The front of a webcam's head needs a clear cover over its whole face: lens, decorative rings and a small status lamp.

Datum: the middle of the head's front rim.

- Opening in the rim: a rounded rectangle 26.6 mm wide and 25.8 mm high, with corner radii of about 6.9 mm and sides bowed out by 0.25 mm.
- Behind it, a moulded face lies 0.85 mm below the rim. Its flat border surrounds a shallow recess 21 mm across. The border is the only place to fix anything. The lamp, 1 mm across, ends in this border, 9 mm left of the middle and 8.7 mm above it as seen from the front, and no adhesive may cover it.
- The lens sits in the middle and sees 78° across the diagonal. Nothing in its view may distort or tint the picture.

People wipe the front with a cloth and now and then lay the head face down, so the surface should resist scratches and not stand out beyond the rim. Volume: 150,000 a year.

One flat sheet covers everything without an edge in the lens's view. Acrylic is clear and light, and it comes as sheet that is already flat and hard-coated. Cutting it to outline by laser keeps that surface; a moulded window would have to be coated afterwards.

The sheet is 0.65 mm thick. On the usual 0.1 mm tape its face sits 0.1 mm below the rim. A 0.8 mm sheet would leave only 0.05 mm of the 0.85 mm recess for the adhesive: on that tape its face would stand 0.05 mm out beyond the rim and touch a table first.

The outline follows the opening with 0.12 mm of play all round, which makes it 26.4 × 25.6 mm. The bowed sides are kept, so the gap is even. There are no holes: the lamp shines through, and a frame of tape 2 mm wide, laid on the border along the window's outline, holds the window without showing over the recess or covering the lamp.

The part in OpenSCAD (millimetres):

```openscad
// Window. Its back lies on z = 0, on tape 0.75 mm behind the middle of the rim, and z points out of the head.

$fn = 96;

PLAY = 0.12;  // on each side, between the window and the opening
HEAD_PLAN = [14.4, 14, 8, 0.25];  // half width, half height, corner radius, crown
MOUTH_INSET = 1.1;
WINDOW_T = 0.65;  // with 0.1 of tape behind it, the window stays 0.1 below the rim

// Points along an arc, without its last point, where the next arc begins.
function arc(centre, radius, from, to, steps = $fn / 4) = [
    for (k = [0 : steps - 1])
        let (angle = from + (to - from) * k / steps)
            centre + radius * [cos(angle), sin(angle)]
];

// A rounded square of eight tangent arcs: four crowned sides and four corners.
module squircle(plan, inset = 0) {
    crown = plan[3];
    r = plan[2] - inset;
    x = plan[0] - crown - plan[2];
    y = plan[1] - crown - plan[2];

    // from the centres of the right and top sides to the centre of the corner
    right = [(y * y - crown * crown) / (2 * crown), y];
    top = [x, (x * x - crown * crown) / (2 * crown)];
    start = atan2(right[1], right[0]);
    end = atan2(top[1], top[0]);

    half = concat(
        arc([x - right[0], 0], norm(right) + r, -start, start),
        arc([x, y], r, start, end),
        arc([0, y - top[1]], norm(top) + r, end, 180 - end),
        arc([-x, y], r, 180 - end, 180 - start)
    );
    polygon(concat(half, [for (p = half) -p]));
}

module window_outline() {
    squircle(HEAD_PLAN, MOUTH_INSET + PLAY);
}

module window() {
    linear_extrude(height = WINDOW_T)
        window_outline();
}

window();
```
